- Holds a button load cell above a spring stack, and acts as the end stop that saves the cell from shocks.
- Datum: its seat, a flat face of 46 x 50 mm with a 31.97 bore in the middle and four M4 threads at (±17, ±17).
- Below: a plate 31.9 in diameter slides in that bore, its top at -3.5. It must strike after rising 1.3.
- Springs: 25 in diameter, from -3.5 to 2.65.
- Cell: 25 in diameter, 10 high, standing on the springs. Its lead leaves toward +y at height 6.
- The cell's height must be adjustable from above when the unit is set up.
- Loads: 690 N through the cell, 900 N on the stop.
- Room: a lid 22.5 above the seat, with its walls at ±27 in x and at -25 in y.
- Yearly: 1200.

The stop sets the most important size. A round spigot of 31.9 goes 2.2 down into the bore: it centres the block, and its end face is exactly 1.3 above the plate. At 900 N the ring of that face is pressed with only some 4 MPa, so 6061 is hard enough.

I mill the block from bar, 46 square and 21 high, which leaves 1.5 mm under the lid. A pocket 25.4 in diameter runs up from the spigot to 13 above the seat and keeps springs and cell in line. The 8 mm of metal over it is threaded M10 x 1 for a set screw that bears on the cell. The fine thread makes the height easy to set, and the screw stays below the top.

A slot 6 wide in the underside runs from the pocket out through the +y side and lets the cell's lead out there. The four M4 screws have their heads sunk by 5 mm.

The model, in CadQuery:

```python
"""Cell block. Its seat is z = 0. The spigot centres it in the bridge, and the force plate lands on the spigot under shock."""

import cadquery as cq

SHAFT_TOP = 295.5
THRUST_H = 9
FORCE_D = 31.9
FORCE_T = 5
SHOCK_GAP = 1.3
FORCE_Z = SHAFT_TOP + THRUST_H
STACK_Z = FORCE_Z + FORCE_T
BRIDGE_TOP = 313
TOWER_W = 46
BLOCK_TOP, BLOCK_POCKET, BLOCK_POCKET_Z, BLOCK_SINK, BLOCK_SLOT = 334, 25.4, 326, 5, 6
BLOCK_SINK_D, CELL_LEAD_Z = 8, 319
BLOCK_SCREWS = [(x, y) for x in (-17, 17) for y in (-17, 17)]
PRELOAD = 10
CLEAR = {3: 3.4, 4: 4.5, 5: 5.5, 6: 6.6, 8: 9}

high, spigot = BLOCK_TOP - BRIDGE_TOP, BRIDGE_TOP - STACK_Z - SHOCK_GAP
bottom = cq.Workplane("XY", origin=(0, 0, -spigot))
pocket = bottom.circle(BLOCK_POCKET / 2).extrude(BLOCK_POCKET_Z - BRIDGE_TOP + spigot)
slot = bottom.box(BLOCK_SLOT, TOWER_W, CELL_LEAD_Z + 3 - BRIDGE_TOP + spigot, centered=(True, False, False))

block = (
    cq.Workplane("XY")
    .box(TOWER_W, TOWER_W, high, centered=(True, True, False))
    .union(bottom.circle(FORCE_D / 2).extrude(spigot))
    .cut(pocket)
    .cut(slot)
    .faces(">Z")
    .workplane(origin=(0, 0, high))
    .hole(PRELOAD)
    .pushPoints(BLOCK_SCREWS)
    .cboreHole(CLEAR[4], BLOCK_SINK_D, BLOCK_SINK)
)

result = block
```
